A machine's control cabinet is wired on the bench and then fitted in one go. This part carries the devices, 15 kg in all. Datum: the cabinet's middle (y) and the floor (z), in mm.

- Fixing: six M8 bosses at y = ±278, z = 350, 1,025 and 1,680.
- Room: y = ±320 between posts; z = 300 to 1,720 between two air filters.
- Four DIN rails, middles at y = -70, z = 440, 660, 900 and 1,150; three M4 each, 150 apart.
- Screwed devices, two M4 each, one above the other: drives at y = -110, -30, 65 and 165, z = 1,470, 196 apart; resistors at y = -185 and -245, z = 1,470, 181 apart; filter at y = 180, z = 660, 146 apart.
- Fixings must need no access from behind.
- The rails and the resistors' cases are earthed through this part.
- 60 a year.

Earthing through the plate rules out paint under the devices. Galvanised sheet, DX51D, conducts where a rail or case touches it and still resists rust, so it needs no finishing step.

The thickness comes from the threads. Nothing can be held from behind, so all 26 screws of rails and devices go into tapped holes. In 4 mm an M4 gets nearly six turns, enough for cases of a few kilograms.

The plate is 590 mm wide and 1,370 mm high, from z = 330 to 1,700. That leaves 25 mm to each post for leads, and keeps the plate clear of both air filters. Six 9 mm holes match the bosses, with 0.5 mm of play all round.

Outline and holes are laser cut in one run, and the small holes are then tapped. There are no bends, so the plate lies flat on the bench for wiring.

The part in CadQuery (millimetres):

```python
"""Backplate, drawn lying flat: x is the cabinet's y, and y is the height above the floor (the cabinet's z). The devices' face is z = 0."""

import cadquery as cq

PANEL_T = 4
PANEL_W = 590
PANEL_Z = (330, 1700)
PANEL_SCREWS = [(y, z) for y in (-278, 278) for z in (350, 1025, 1680)]
DIN_Y = -70
DIN_PITCH = 150
LOGIC_Z, POWER_Z, BREAKER_Z, TERMINAL_Z, DRIVE_Z = 1150, 900, 660, 440, 1470
DRIVE_H = 180
DRIVE_D = 170
EAR = 16
SCREWED = {  # piece: width, height, depth, places (y, z)
    "Travel drive": (55, DRIVE_H, DRIVE_D, [(-110, DRIVE_Z), (-30, DRIVE_Z)]),
    "Lift drive": (75, DRIVE_H, DRIVE_D, [(65, DRIVE_Z), (165, DRIVE_Z)]),
    "Braking resistor": (40, 165, 45, [(-185, DRIVE_Z), (-245, DRIVE_Z)]),
    "Mains filter": (60, 130, 75, [(180, BREAKER_Z)]),
}
CLEAR = {4: 4.5, 5: 5.5, 6: 6.6, 8: 9, 10: 11, 12: 13.5, 16: 17.5}


def row(first, pitch, count):
    return [first + pitch * k for k in range(count)]


def ear_holes(height):
    return [(0, way * (height + EAR) / 2) for way in (-1, 1)]


DIN_ROWS = (LOGIC_Z, POWER_Z, BREAKER_Z, TERMINAL_Z)
DIN_SCREWS = [(y, z) for z in DIN_ROWS for y in row(DIN_Y - DIN_PITCH, DIN_PITCH, 3)]
DEVICE_SCREWS = [(y, z + v) for _, h, _, spots in SCREWED.values() for y, z in spots for _, v in ear_holes(h)]
PANEL_THREADS = DIN_SCREWS + DEVICE_SCREWS

result = (
    cq.Workplane("XY")
    .moveTo(0, sum(PANEL_Z) / 2)
    .rect(PANEL_W, PANEL_Z[1] - PANEL_Z[0])
    .extrude(-PANEL_T)
    .edges("|Z")
    .fillet(5)
    .pushPoints(PANEL_SCREWS)
    .hole(CLEAR[8])
    .pushPoints(PANEL_THREADS)
    .hole(4)
)
```
